The tail of a small toy rests on one wheel that must swing round freely when the toy turns. Design the piece that holds this wheel. Datum: the floor under the swivel axis, heights in mm.

The swivel is a 1.5 steel pin, knurled at its lower end, that turns in a post above. The post's lower end is at 6.4, 3.5 across. The pin carries the weight at its top, so your part must not touch the post. The tail's lowest bridge is at 6.2, and the part may swing full circle beneath it.

The wheel is acetal: 5.6 diameter, tread 1.5 wide, hub 1.7 wide and 2.4 across, bore 1.1, on a 1.0 steel pin, 4.2 long and knurled at one end. One side has a small gate scar beside the hub. It should trail the swivel by 6.

The standing load is 0.11 N, plus knocks from play. Hard floors with dust and hair. 200,000 a year.

The piece is a short trailing arm, moulded in nylon, which is tough enough for knocks, grips knurled pins and runs well against an acetal hub.

The arm is 4.2 mm wide and lies between 1.2 and 4.4 mm above the floor. The wheel's axle sits 6 mm behind the swivel at 2.8 mm, and a slot leaves 0.5 mm ahead of the tread. Two bosses of 2.2 mm stand 2.0 mm apart and give the hub 0.3 mm of float. The cheeks round them are set back another 0.3 mm, so the wheel's scar passes freely.

A hub of 3.4 mm rises to 6.1 mm, 0.3 short of the post. The swivel pin's bore of 1.48 mm therefore has 4.9 mm of grip, which keeps the pin upright. The axle's holes are 0.98 mm and its pin ends flush. The mould parts at axle height, and a slide forms these cross holes.

CAD program (OpenSCAD, mm):

```openscad
// Castor fork. A trailing arm. Its origin lies on the floor under the swivel.

$fn = 96;
eps = 0.01;

PLAY = 0.2;  // of moulded running fits
CASTOR_TRAIL = 6;  // how far the axle trails the swivel
REAR_AXLE_Z = 2.8;
WEB = 1.6;  // the gap between the bosses less PLAY on each side
FORK = 1.1;  // the length of each boss
FORK_Y = [WEB / 2 + PLAY, WEB / 2 + PLAY + FORK];
HINGE_PIN_D = 1;
HUB_D = 3.4;
HUB_LEAD = 0.4;
SCAR_ROOM = 0.3;
CASTOR_BOSS_D = 2.2;
SHAFT_D = 1.5;
KNURL_FIT = 0.02;
SHAFT_BORE = SHAFT_D - KNURL_FIT;
HINGE_BORE = HINGE_PIN_D - KNURL_FIT;
CASTOR_HUB_Z = [1.2, 6.1];
CASTOR_ARM_Z = [1.2, 4.4];

axle = [CASTOR_TRAIL, REAR_AXLE_Z];
crotch = CASTOR_TRAIL - REAR_AXLE_Z - 0.5;
arm_height = CASTOR_ARM_Z[1] - CASTOR_ARM_Z[0];

// A round peg or hole along y at [x, z], from y[0] up to y[1].
module pin(at, d, y) {
    translate([at[0], y[0], at[1]])
        rotate([-90, 0, 0])
            cylinder(d = d, h = y[1] - y[0]);
}

module arm() {
    translate([0, 0, CASTOR_ARM_Z[0]])
        linear_extrude(arm_height) {
            circle(FORK_Y[1]);
            translate([0, -FORK_Y[1]])
                square([CASTOR_TRAIL, 2 * FORK_Y[1]]);
        }
    pin(axle, arm_height, [-FORK_Y[1], FORK_Y[1]]);
}

module wheel_slot() {
    half_width = FORK_Y[0] + SCAR_ROOM;
    translate([crotch, -half_width, 0])
        cube([2 * CASTOR_TRAIL - crotch, 2 * half_width, CASTOR_HUB_Z[1]]);
}

module hub() {
    translate([0, 0, CASTOR_HUB_Z[0]])
        rotate_extrude()
            polygon([
                [0, 0],
                [HUB_D / 2, 0],
                [HUB_D / 2, CASTOR_HUB_Z[1] - CASTOR_HUB_Z[0] - HUB_LEAD],
                [HUB_D / 2 - HUB_LEAD, CASTOR_HUB_Z[1] - CASTOR_HUB_Z[0]],
                [0, CASTOR_HUB_Z[1] - CASTOR_HUB_Z[0]]
            ]);
}

difference() {
    union() {
        difference() {
            arm();
            wheel_slot();
        }
        // the wheel's hub runs on these, and the scar of its gate round them
        pin(axle, CASTOR_BOSS_D, [-FORK_Y[1], -FORK_Y[0]]);
        pin(axle, CASTOR_BOSS_D, FORK_Y);
        hub();
    }
    translate([0, 0, CASTOR_HUB_Z[0] - eps])
        cylinder(d = SHAFT_BORE, h = CASTOR_HUB_Z[1] - CASTOR_HUB_Z[0] + 2 * eps);
    pin(axle, HINGE_BORE, [-3, 3]);
}
```
